A clear guard door slides up and down behind the front panel of a children's dispenser. It needs a guide at each edge that also holds it at any height. One design should serve both sides.

Take the bottom of the guide as zero height, and the edge of the panel's opening as zero sideways.
- The door is 3 mm thick and 102 mm tall, and reaches 3 mm past the opening's edge. It runs against the panel's rear face.
- Its lower edge travels from 0 to 76.3 mm.
- Friction comes from a felt pad 8 mm long, 3 mm wide and 4 mm thick, to be squeezed by about 15 %. It presses the door to the panel with about 4 N.
- The cup bay's side wall begins 10 mm behind the panel and is joined to the guide's back.
- The guide must not show in the opening.

Quantity: 200 a year.

The guide is a clear acrylic bar, 10 x 10 x 178 mm, sawn to length and milled. Its 10 mm depth fills the space between panel and bay wall, so it can be cemented to both.

A rebate 3.6 x 3.6 mm takes the door's edge, with 0.6 mm of play sideways and in thickness. The felt takes up the second.

The felt's pocket goes 2.8 mm deeper. Its floor is then 6.4 mm from the panel; less the 3 mm door, that leaves 3.4 mm for a 4 mm pad, a squeeze of 15 %.

The pocket is at mid-length, 89 mm up. The lowered door covers 0 to 102 mm and the raised one 76.3 mm upwards, so the pad bears at both ends of travel. A central pocket also lets the same bar serve left and right. It is 12 mm long with 2 mm corner radii, which leaves 8 mm of straight side for the pad.

The model, in CadQuery:

```python
"""Rail, lying along X. The origin is at mid-length, 89 mm above the guide's bottom, on the opening's edge and the panel's rear face.
Y points away from the opening, Z to the front."""

import cadquery as cq

RAIL_L, RAIL_W, RAIL_T, REBATE = 178, 10, 10, 3.6  # door rails
PAD_POCKET_L, PAD_POCKET_DEPTH, PAD_POCKET_R = 12, 2.8, 2  # leaves the felt squeezed by 15 %, about 4 N a pad

rebate = cq.Workplane("XY").rect(RAIL_L, 2 * REBATE).extrude(-REBATE)
pad_pocket = (
    cq.Workplane("XY")
    .rect(PAD_POCKET_L, 2 * REBATE)
    .extrude(-REBATE - PAD_POCKET_DEPTH)
    .edges("|Z")
    .fillet(PAD_POCKET_R)
)

rail = (
    cq.Workplane("XY", origin=(0, 0, -RAIL_T))
    .box(RAIL_L, RAIL_W, RAIL_T, centered=(True, False, False))
    .cut(rebate)
    .cut(pad_pocket)
)

result = rail
```
